A microscope is focused by sliding up and down on its support. This part is the male half of that slide and moves with the microscope.

- Datum: the microscope's flat back plate, at the slide's mid-height. M5 screws come through the plate at x = ±8, z = ±42 and enter 10 mm.
- It runs in a fixed, anodised aluminium block, 92 mm tall, that starts 1 mm from the plate. The block's groove is 12.02 mm deep from the plate, with its fixed flank 15.02 mm from the centreline at the plate and leaning outward by 30°. A stainless gib forms the mirror-image flank and takes up the play.
- A nut with an 8 mm spigot, 8 mm long, is pressed into its outer face at the centre.
- Travel: 10 mm up and down, fully guided throughout.
- Load: 75 N, up to 40 mm from the slide.
- Height free on the plate: ±70 mm. 30 a year.

Full guidance over the travel sets the length. The block covers 46 mm each way from its middle and the microscope moves 10 mm, so the bar must reach 56 mm; 60 mm each way leaves 4 mm spare at both ends.

Brass C360 slides well on anodised aluminium and on the stainless gib with only a smear of grease. The load is light: 75 N at 40 mm is 3 N m, which presses with about 50 N near each end of the block.

The section is 30 mm wide at the plate and 12 mm thick, 0.02 mm less than the groove's depth. Its flanks lean out by 30°. The sharp outer edges are milled off to a width of 42.7 mm, so that they can't bind in the groove's corners.

Four M5 threads go right through. So does the 8 mm hole for the nut's spigot, which the press fit holds. Milling from bar cuts both flanks in one clamping, which keeps them parallel.

The model, in CadQuery:

```python
"""Dovetail."""

import math
import cadquery as cq

DOVETAIL_NECK = 15
DOVETAIL_T = 12
DOVETAIL_L = 120
DOVETAIL_SCREWS = [(x, z) for x in (-8, 8) for z in (-42, 42)]


def flank(y):
    return DOVETAIL_NECK + y * math.tan(math.radians(30))


bar = (
    cq.Workplane("XY")
    .polyline([
        (-flank(0), 0),
        (flank(0), 0),
        (flank(DOVETAIL_T - 1), DOVETAIL_T - 1),
        (flank(DOVETAIL_T - 1), DOVETAIL_T),
        (-flank(DOVETAIL_T - 1), DOVETAIL_T),
        (-flank(DOVETAIL_T - 1), DOVETAIL_T - 1),
    ])
    .close()
    .extrude(DOVETAIL_L / 2, both=True)
)

holes = (
    cq.Workplane("XZ")
    .pushPoints(DOVETAIL_SCREWS)
    .circle(5 / 2)
    .extrude(-DOVETAIL_T)
)
centre_hole = cq.Workplane("XZ").circle(8 / 2).extrude(-DOVETAIL_T)

result = bar.cut(holes).cut(centre_hole)
```
